Inside a vacuum pump, about half a milliamp at 7 kV must get from a feedthrough pin to the anode. Design the link.

The datum is the inner end of the pin, on its axis. The pin is stainless, 2.4 mm across, level, and runs outward from there. The anode's terminal is a flat tab 22 mm above the axis. Its upright M3 screw is 6.5 mm further inward than the pin's end, and your part is clamped under the tab.

The screw is fitted first and can still be reached from below. The pin arrives later, up to 1 mm off in any direction, and is welded to your part through the open floor. The weld must not load the pin's ceramic. Earthed metal begins 10 mm outward of the datum, 13.5 mm above the axis; stay 3 mm away. Bakes reach 400 °C. 300 a year.

The pin's uncertain place shapes this part. It is a strip of 1 mm 304L, 9 mm wide, folded once. The level leg lies under the tab, with a 3.4 mm hole for the screw. The other leg hangs down across the pin, 3 mm from its end, and stops 7 mm below the axis.

The pin passes through an upright slot, 5.5 × 2.6 mm. It can sit 1.5 mm high or low. For sideways error the strap swings about its screw before that is finally tightened. The pin's length takes up the rest. So the weld joins parts that already lie at rest, and the ceramic is not strained.

The current needs almost no section. 304L welds to the pin, and the hanging leg keeps 6 mm from earthed metal.

The part in build123d (millimetres):

```python
"""Anode strap. It swings about its screw and is slotted for the feedthrough's pin, so that it is welded on without strain.

Heights count from the pin's axis. x runs outward, and the pin's inner end lies at x = 46.5.
"""

from build123d import *

TAB_Z = 22
TAB_SCREW_X = 40
STRAP_T, STRAP_W, STRAP_X, STRAP_END, STRAP_SLOT = 1, 9, 50, -7, 2.6
SCREW_HOLE = 3.4
SCREW_EDGE = 5
SLOT_L = 5.5
STRAP_FOLD = ([(TAB_SCREW_X - SCREW_EDGE, TAB_Z - STRAP_T / 2), (STRAP_X, TAB_Z - STRAP_T / 2), (STRAP_X, STRAP_END)], STRAP_T, STRAP_T)


def folded(plane, fold, width):
    """A strip with square bends, along a middle line in that plane."""
    line, t, r = fold
    points = [Vector(point) for point in line]
    with BuildPart() as sheet:
        with BuildSketch(plane):
            with BuildLine():
                here = points[0]
                for corner, after in zip(points[1:], points[2:]):
                    leg = Line(here, corner + (here - corner).normalized() * (r + t / 2))
                    here = corner + (after - corner).normalized() * (r + t / 2)
                    TangentArc(leg @ 1, here, tangent=leg % 1)
                Line(here, points[-1])
            trace(line_width=t)
        extrude(amount=width / 2, both=True)
    return sheet.part


with BuildPart() as strap:
    add(folded(Plane.XZ, STRAP_FOLD, STRAP_W))
    with Locations((TAB_SCREW_X, 0, TAB_Z)):
        Hole(SCREW_HOLE / 2)
    with BuildSketch(Plane.YZ.offset(STRAP_X)):
        SlotOverall(SLOT_L, STRAP_SLOT, rotation=90)
    extrude(amount=STRAP_T, both=True, mode=Mode.SUBTRACT)

result = strap.part
```
